This intermediate gear in a robot vacuum's wheel drive turns freely on a fixed 2 mm steel pin, between two bosses 11.2 mm apart, in a greased and closed case. Measured from the lower boss, it is driven by a 13-tooth pinion of module 0.6, profile shift +0.3, that spans 3.7 to 10.9 mm at a distance of 19.5 mm, and it drives a 46-tooth gear of module 0.8, shift −0.3, that reaches up to 5.9 mm at 23.6 mm. All teeth have a 20° pressure angle. The driven gear carries 0.17 N m in normal running at 82 rpm and 1.1 N m when the wheel jams; 120,000 pieces a year.

The distances and modules leave 52 teeth on the driven side and 13 on the driving side. I join them in one acetal moulding, which runs on steel with little grease and needs no key between wheel and pinion.

The wheel lies at the top, 4 mm wide, and stays about 1 mm above the 46-tooth gear. The pinion takes the remaining 6.7 mm. At a jam its teeth carry 1.1 / 0.0184 = 60 N. Over 5.7 mm of shared width, with a form factor of 0.33, that is about 40 MPa, below acetal's yield of some 65 MPa.

Thirteen teeth would be undercut, so the pinion is shifted by +0.3 and the wheel by −0.3 to suit its mate. The web is 2 mm and the rim under the teeth 1.8 mm, which lets the wheel cool evenly and stay round. The hub is thicker: 3.4 mm from the bore to the pinion's roots, and 5.5 mm inside the wheel. It cools last, so the mould must be gated there and hold its pressure longer, or voids form in it. The bore is 2.12 mm, and the overall length of 10.7 mm leaves 0.5 mm of end play.

The part in FreeCAD (millimetres):

```python
"""Second gear, drawn upside down: z = 0 is the wheel's top face, and the pinion points along +z to the lower boss."""

import math
import FreeCAD as App
import Part
from FreeCAD import Vector

WALL = 2
WHEEL_STAGES = [(0.5, 12, 42), (0.6, 13, 52), (0.8, 13, 46)]  # 49.5 to 1
SHIFT, BACKLASH = 0.3, 0.2  # in modules
GEAR_LONG = 10.7
PIN_D = 2
GEAR_BORE = PIN_D + 0.12


def polar(r, angle):
    return Vector(r * math.cos(math.radians(angle)), r * math.sin(math.radians(angle)), 0)


def teeth(module, count, shift=0):
    """Involute spur gear, 20 degrees, with a tooth on +x."""
    pitch = module * count / 2
    base, tip, root = pitch * math.cos(math.radians(20)), pitch + module * (1 + shift), pitch - module * (1.25 - shift)
    involute = lambda r: math.sqrt(max((r / base) ** 2 - 1, 0)) - math.acos(min(base / r, 1))
    half = lambda r: math.degrees(module * (math.pi / 2 + 2 * shift * math.tan(math.radians(20)) - BACKLASH / 2) / (2 * pitch) + involute(pitch) - involute(r))
    radii = (root, (max(root, base) + tip) / 2, tip)
    edges = []
    for k in range(count):
        a = 360 * k / count
        rising, falling = ([polar(r, a + s * half(r)) for r in radii] for s in (-1, 1))
        edges += [Part.Arc(*rising).toShape(),
                  Part.LineSegment(rising[2], falling[2]).toShape(),
                  Part.Arc(*falling[::-1]).toShape(),
                  Part.LineSegment(falling[0], polar(root, a + 360 / count - half(root))).toShape()]
    return Part.Face(Part.Wire(edges))


def pad(face, z0, z1):
    return face.translated(Vector(0, 0, z0)).extrude(Vector(0, 0, z1 - z0))


def lead_in(d, mouth, floor, edge):
    """Chamfers the mouth of a bore that runs toward floor."""
    return Part.makeCone(d / 2 + edge, d / 2 - 0.1, edge + 0.1, Vector(0, 0, mouth), Vector(0, 0, math.copysign(1, floor - mouth)))


def gear_bore(d=GEAR_BORE, long=GEAR_LONG):
    return [Part.makeCylinder(d / 2, long), lead_in(d, 0, long, 0.3), lead_in(d, long, 0, 0.3)]


wheel = WHEEL_STAGES[1]
pinion = WHEEL_STAGES[2]
wide = 4

rim = wheel[0] * (wheel[2] / 2 - 1.55) - 1.8
hub = (pinion[0] * (pinion[1] + 3) + 0.4) / 2
draft = (wide - WALL) * math.tan(math.radians(2))
recess = Part.makeCone(rim - draft, rim, wide - WALL, Vector(0, 0, WALL)).cut(
    Part.makeCone(hub + draft, hub, wide - WALL, Vector(0, 0, WALL)))

gear = pad(teeth(wheel[0], wheel[2], -SHIFT), 0, wide).cut(recess)
gear = gear.fuse(pad(teeth(pinion[0], pinion[1], SHIFT), wide, GEAR_LONG)).removeSplitter()
for tool in gear_bore():
    gear = gear.cut(tool)

result = gear.removeSplitter()
Part.show(result)
```
